One of the clamps that hold a 13.5 kg switch box on an overhead busway, this one hangs on an M6 screw under a 2.5 mm steel rail and must hook behind the busway's flange, whose edge is 75 mm from the busway's centre and whose back is 46 below the rail's underside. The screw slides in a slot from 63 to 122 from that centre, so that the hook can be drawn clear while the box is pushed on, and it pulls with 2,330 N when tight. Looking from the screw toward the centre, legs of the rail 9 to the right and 25.5 to the left keep the clamp square; it must grip despite tolerances of a millimetre or so in flange depth, indoors, and 2,000 are made a year.

A Z-shaped strip does the job: a top plate for the screw, a web down past the flange and a hook behind it. It is punched and folded from 3 mm C45, then hardened, tempered to about 35 HRC and zinc plated; left much harder, it could crack under load from the hydrogen that plating brings in.

The hook's face is 44 mm below the top plate's upper face, so it meets the flange 2 mm early. That takes up the tolerances; the clamp then tips onto its tail, 12 mm behind the screw, under the rail. With the flange edge 19.5 mm ahead of the screw, the hook gets 2,330 x 12 / 31.5 = 890 N. Beside the screw hole bending is 890 x 19.5 / 39 mm³ = 445 MPa, which mild steel would not stand.

The hook reaches 35 mm from the screw: it laps the flange by 15.5, and clears it by 12 with the screw drawn out. A width of 32 leaves 2.5 between the rail's legs. A drawn collar makes the M6 thread 5.4 long, and two embossed ribs stiffen the web.

The model, in build123d:

```python
"""Right load clamp. Zero is on the screw's axis, in the top plate's upper face; the busway's centre lies toward -Y."""

from math import radians, tan
from build123d import *

STRAP = 2.5
PLATE = 3
RAIL_SEAT = 11
RAIL_DEEP = 18
BUSWAY_DEEP = 37.5
CLAMP_NIP = 2  # take-up: the hook meets the flange this much early, and the clamp tips onto its heel
CLAMP_W, CLAMP_EDGE, CLAMP_WEB, CLAMP_HOOK = 32, 7.5, 13.5, 35  # the last three from the screw
CLAMP_TAIL = {"load": 12, "line": 42}
CLAMP_HEEL = {"load": STRAP, "line": RAIL_DEEP}  # the tail bears under the rail's top, or an ear on its edge
CLAMP_H = {end: RAIL_SEAT + BUSWAY_DEEP - CLAMP_NIP + PLATE - heel for end, heel in CLAMP_HEEL.items()}
CLAMP_BEND_R = 4.5
CLAMP_NOTCH_D = 12
COLLAR_H = 2.4  # makes the thread as long as a full nut's
EAR_L, EAR_FROM, EAR_TO = 6, 10, 18  # close to the screw, which keeps the clamp's bending low
KICK_L, KICK_ANGLE, KICK_W = 11, 20, 28  # the turned-up end of a line clamp's tail
RIB_W, RIB_H, RIB_PITCH, RIB_MARGIN = 4, 1, 18, 14
DOWN = (Align.CENTER, Align.CENTER, Align.MAX)


def bent(points, t, r=None):
    """Section of sheet t thick along its middle line; the inside radius is r, or one thickness."""
    with BuildSketch(mode=Mode.PRIVATE) as section:
        with BuildLine():
            FilletPolyline(points, radius=(r or t) + t / 2)
        trace(line_width=t)
    return section.sketch


def between(x0, x1, y0, y1, mode=Mode.ADD):
    """A rectangle by its limits, in the open sketch."""
    with Locations(((x0 + x1) / 2, (y0 + y1) / 2)):
        Rectangle(abs(x1 - x0), abs(y1 - y0), mode=mode)


end = "load"
hand = 1
formed = True

tail, height, back = CLAMP_TAIL[end], CLAMP_H[end], CLAMP_WEB + PLATE / 2
top, bottom = -PLATE / 2, PLATE / 2 - height
kick = [(tail, top + KICK_L * tan(radians(KICK_ANGLE))), (tail - KICK_L, top)] if end == "line" else [(tail, top)]
with BuildPart() as hook:
    with BuildSketch(Plane.YZ.offset(-CLAMP_EDGE)):
        add(bent([*kick, (-CLAMP_WEB, top), (-CLAMP_WEB, bottom), (-CLAMP_HOOK, bottom)], PLATE, CLAMP_BEND_R))
    extrude(amount=CLAMP_W)
    if end == "line":
        with BuildSketch():  # the ear bears on the rail's edge
            between(-CLAMP_EDGE - EAR_L, 0, EAR_FROM, EAR_TO)
        extrude(amount=-PLATE)
        with BuildSketch():  # beyond it the tail is narrower
            between(-CLAMP_EDGE, CLAMP_W - CLAMP_EDGE - KICK_W, EAR_TO, 2 * tail)
        extrude(amount=KICK_L, both=True, mode=Mode.SUBTRACT)
    else:
        with Locations((PLATE + CLAMP_NOTCH_D / 2 - CLAMP_EDGE, -CLAMP_HOOK)):  # notch in the hook's tip
            Hole(CLAMP_NOTCH_D / 2)
    if formed:
        Cylinder((6 + PLATE) / 2, PLATE + COLLAR_H, align=DOWN)  # drawn collar, tapped M6
        Hole(6 / 2)
    if formed and end == "load":
        for face, mode in ((back, Mode.ADD), (back - PLATE, Mode.SUBTRACT)):  # embossed ribs
            with BuildSketch(Plane.XZ.offset(face)):
                with Locations((CLAMP_W / 2 - CLAMP_EDGE, -height / 2)), GridLocations(RIB_PITCH, 0, 2, 1):
                    RectangleRounded(RIB_W + 2 * RIB_H, height - 2 * (RIB_MARGIN - RIB_H), PLATE / 2 + RIB_H)
            extrude(amount=RIB_H, taper=45, mode=mode)
    if hand < 0:
        mirror(about=Plane.XZ, mode=Mode.REPLACE)

result = hook.part
```
